When a cryopump warms up, its gas escapes through this valve body into a KF25 exhaust line (40 mm flange, 26.2 mm recess) below; 400 are needed a year. With z = 0 at the pump base's underside, the base offers an M18×1.5 thread from z = 1.5 to 11, with a counterbore 23.5 mm wide and 1.5 deep for an 18×2 O-ring. A poppet seals with its own O-ring on a 17.5 mm diameter at z = -5.7, has a 20.1 mm head that drops 4 mm to open and a 3.9 mm stem, and is pulled shut by a spring 6.6 mm across standing at z = 11; the passage above the seal needs at least 60 mm², and that side is under high vacuum in normal use.

The body is part of a vacuum wall and meets wet, cold gas, so it is 304L, turned from bar.

The poppet must land square, so its seat and the 4 mm stem guide are bored in one chucking. The seat is a 60 degree cone, which centres the O-ring. The guide runs through a web 12 mm thick whose upper end carries the spring. Round it, six 3.8 mm ports on a 5.1 mm radius give 68 mm². They leave 1.2 mm of metal to the guide and 0.9 mm to the thread undercut, so there is little room for larger ones. Below the seat a 24 mm bore leaves 135 mm² round the poppet's head, twice the ports.

Gas caught between O-ring and thread would seep into the vacuum for days. A 1.5 mm cross hole vents the undercut into a port. Two flats, 25 mm apart, take a spanner, and the lower end is turned as the KF25 flange.

The part in OpenSCAD (millimetres):

```openscad
// Relief body.

$fn = 96;
eps = 0.01;

SEAT_DEPTH = 1.5;
EDGE = 0.3;  // the chamfer on cut edges that a hand meets
PORT_HOLE = 18;
KF_D = 40;
KF_RIM = 3;
KF_RECESS = 26.2;
KF_DEEP = 2.5;
KF_SLOPE = tan(15);

RELIEF_D = 28;
RELIEF_L = 36;
RELIEF_TOP = 11;
RELIEF_WEB = -1;
RELIEF_THROAT = 14.5;
RELIEF_BORE = 24;
RELIEF_FLATS = 25;
RELIEF_FLATS_L = 8;
RELIEF_PORT_D = 3.8;
RELIEF_PORTS = 6;
RELIEF_PORTS_R = 5.1;
BLEED_D = 1.5;  // vents the thread's undercut
BLEED_Z = 3;

// the O-ring is snapped into the poppet's groove and seals in a cone
RELIEF_RING = -6;
CONE_D = 17.8;
CONE_TAPER = 2 * tan(30);
CONE_START = RELIEF_RING + (CONE_D - RELIEF_BORE) / CONE_TAPER;
CONE_END = RELIEF_RING + (CONE_D - RELIEF_THROAT) / CONE_TAPER;

UNDERCUT_D = 15.8;
UNDERCUT_TOP = 4.5;
THREAD_CHAMFER = 1.1;
CENTRE_BORE = 4;
RIM_TOP = KF_RIM - RELIEF_L + EDGE * KF_SLOPE;

// [diameter, z], up the outside and down the bore
RELIEF_BODY = [
    // flange
    [KF_D - 2 * EDGE, -RELIEF_L],
    [KF_D, -RELIEF_L + EDGE],
    [KF_D, RIM_TOP - EDGE],
    [KF_D - 2 * EDGE, RIM_TOP],
    // body
    [RELIEF_D, KF_RIM - RELIEF_L + (KF_D - RELIEF_D) / 2 * KF_SLOPE],
    [RELIEF_D, -EDGE],
    [RELIEF_D - 2 * EDGE, 0],
    // seat, undercut and thread
    [PORT_HOLE - 0.1, 0],
    [PORT_HOLE - 0.1, SEAT_DEPTH],
    [UNDERCUT_D, SEAT_DEPTH],
    [UNDERCUT_D, UNDERCUT_TOP],
    [PORT_HOLE, UNDERCUT_TOP],
    [PORT_HOLE, RELIEF_TOP - THREAD_CHAMFER],
    [PORT_HOLE - 2 * THREAD_CHAMFER, RELIEF_TOP],
    // centre bore and throat
    [CENTRE_BORE, RELIEF_TOP],
    [CENTRE_BORE, RELIEF_WEB],
    [RELIEF_THROAT, RELIEF_WEB],
    [RELIEF_THROAT, CONE_END],
    // sealing cone and bore
    [RELIEF_BORE, CONE_START],
    [RELIEF_BORE, KF_DEEP - RELIEF_L + EDGE],
    [RELIEF_BORE + 2 * EDGE, KF_DEEP - RELIEF_L],
    // recess in the flange
    [KF_RECESS, KF_DEEP - RELIEF_L],
    [KF_RECESS, -RELIEF_L + EDGE],
    [KF_RECESS + 2 * EDGE, -RELIEF_L],
];

module turned(outline) {
    rotate_extrude()
        polygon([for (p = outline) [p[0] / 2, p[1]]]);
}

module ports() {
    for (k = [0 : RELIEF_PORTS - 1])
        rotate([0, 0, 360 * k / RELIEF_PORTS])
            translate([RELIEF_PORTS_R, 0, RELIEF_WEB - eps])
                cylinder(d = RELIEF_PORT_D, h = RELIEF_TOP - RELIEF_WEB + 2 * eps);
}

module bleed() {
    translate([RELIEF_PORTS_R, 0, BLEED_Z])
        rotate([0, 90, 0])
            cylinder(d = BLEED_D, h = PORT_HOLE - RELIEF_PORTS_R);
}

module flats() {
    for (side = [1, -1])
        translate([-15, side * (RELIEF_FLATS / 2 + 5) - 5, -RELIEF_FLATS_L])
            cube([30, 10, RELIEF_FLATS_L + eps]);
}

difference() {
    turned(RELIEF_BODY);
    ports();
    bleed();
    flats();
}
```
